- One bar in the lower layer of a toy's lazy-tongs tongue, which reaches out 184 mm past its last support and should sag little.
- Needed: 500,000 a year, five in each toy.
- Pivots: three on a straight line, at -20, 0 and +20 mm from the middle.
- Rivets: steel. The shoulder, 2.6 across, lands on this bar's upper face and turns in the bar above. The 2 mm neck goes through this bar and is rolled over below to 2.9 across and 0.3 thick. The rolled end must not stand out, as the underside slides over a fixed ledge when the tongue folds.
- Folded, the next bar of the same layer lies parallel, 6.9 mm away from centre line to centre line. For the foremost of the five that is the tip bar, whose eye is 9.6 mm across and set 0.7 mm further off.
- Load: with the tip held at mid-stroke, each end pivot pushes with about 5 N square to the bar.
- Dry, indoors, handled by children.

Half a million a year and sliding faces on both neighbours point to moulded acetal, which needs no grease.

The bar is 4 mm wide and 3.4 thick. Thickness is what holds the stretched tongue up. Sideways, 5 N acts 18.3 mm from where the narrow part begins beside the middle eye, and 92 N mm over a section modulus of 9.1 mm³ gives about 10 MPa, which is little for acetal.

At the pivots the bar widens to round eyes of 5.2 mm. When the tongue is folded, at least 1.7 mm still remains between neighbouring eyes, but only about 0.2 mm beside the wide eye of the tip bar, so the eyes cannot grow. The holes are 2 mm, so the rivet's shoulder has a ledge to land on and the setting force passes through this bar only. A well 3.4 across and 0.6 deep hides the rolled end, and leaves a web of 2.8 mm under the shoulder. The bar is the same from either end, so it cannot be laid in the wrong way round. It can be laid in upside down, though: the shoulder then sinks into the well, and the rivet's head clamps the bar above. A feeler in the riveting nest must therefore find the wells below before the rivets are set.

The model, in build123d:

```python
"""Lower link, drawn upside down: z = 0 is its upper face, on which the rivets' shoulders land, and the wells open at z = LINK_T."""

import math
from build123d import *

DRAFT = 0.7
PIN = 2
LINK_L = 40
LINK_W = 4
LINK_T = 3.4
LINK_EYE = 5.2
RIVET_D = 2.6
LINK_RUN = 2.68
CLINCH_WELL = (3.4, 0.6)
TAKE_UP = (LINK_RUN - RIVET_D) / 2  # only for bars of the upper layer, whose running holes lie so far off their pins; this bar's holes lie on theirs
TIP_D = 9.6
TIP_SHIFT = 0.7


def peg(root, tip, d, draft=DRAFT):
    """A boss or a cored hole, d across at its tip and wider toward its root."""
    root, tip = Vector(root), Vector(tip)
    length = (tip - root).length
    return Solid.make_cone(d / 2 + length * math.tan(math.radians(draft)), d / 2, length, Plane(root, z_dir=tip - root))


def grown(points, by):
    """The corners of an outline, moved outward."""
    p = [Vector(q[0], q[1]) for q in points]
    turn = math.copysign(1, sum(a.cross(b).Z for a, b in zip(p, p[1:] + p[:1])))
    normals = [(b - a).normalized().cross(Vector(0, 0, turn)) for a, b in zip(p, p[1:] + p[:1])]
    return [q + (a + b) * (by / (1 + a.dot(b))) for q, a, b in zip(p, normals[-1:] + normals, normals)]


def prism(plane, points, start, end, draft=0.0):
    """An outline at height start, drawn to height end; a positive draft narrows it on the way."""
    low = [Vector(p[0], p[1], start) if isinstance(p, tuple) else p + Vector(0, 0, start) for p in points]
    if not draft:
        return plane * Solid.extrude(Face(Wire.make_polygon(low)), (0, 0, end - start))
    high = [p + Vector(0, 0, end) for p in grown([tuple(p) for p in low], -abs(end - start) * math.tan(math.radians(draft)))]
    sides = [(low[k - 1], low[k], high[k], high[k - 1]) for k in range(len(low))]
    return plane * Solid(Shell([Face(Wire.make_polygon(corners)) for corners in (low, high, *sides)])).fix()


def box(plane, u, v, start, end, draft=0.0):
    return prism(plane, [(u[0], v[0]), (u[1], v[0]), (u[1], v[1]), (u[0], v[1])], start, end, draft)


def about(middle, size):
    return middle - size / 2, middle + size / 2


pins = (-LINK_L / 2, 0, LINK_L / 2)
upper = False
tip = False
take_up = (0, 0, 0)

with BuildPart() as bar:
    add(box(Plane.XY, (pins[0], pins[-1]), about(0, LINK_W), 0, LINK_T, DRAFT))
    add([peg((x, 0, 0), (x, 0, LINK_T), LINK_EYE - 0.08) for x in pins])
    if tip:
        add(peg((0, TIP_SHIFT, 0), (0, TIP_SHIFT, LINK_T), TIP_D - 0.08))
    with Locations([(x + way * TAKE_UP, 0, LINK_T) for x, way in zip(pins, take_up)]):
        if upper:
            Hole(LINK_RUN / 2)
        else:
            CounterBoreHole(PIN / 2, CLINCH_WELL[0] / 2, CLINCH_WELL[1])

result = bar.part
```
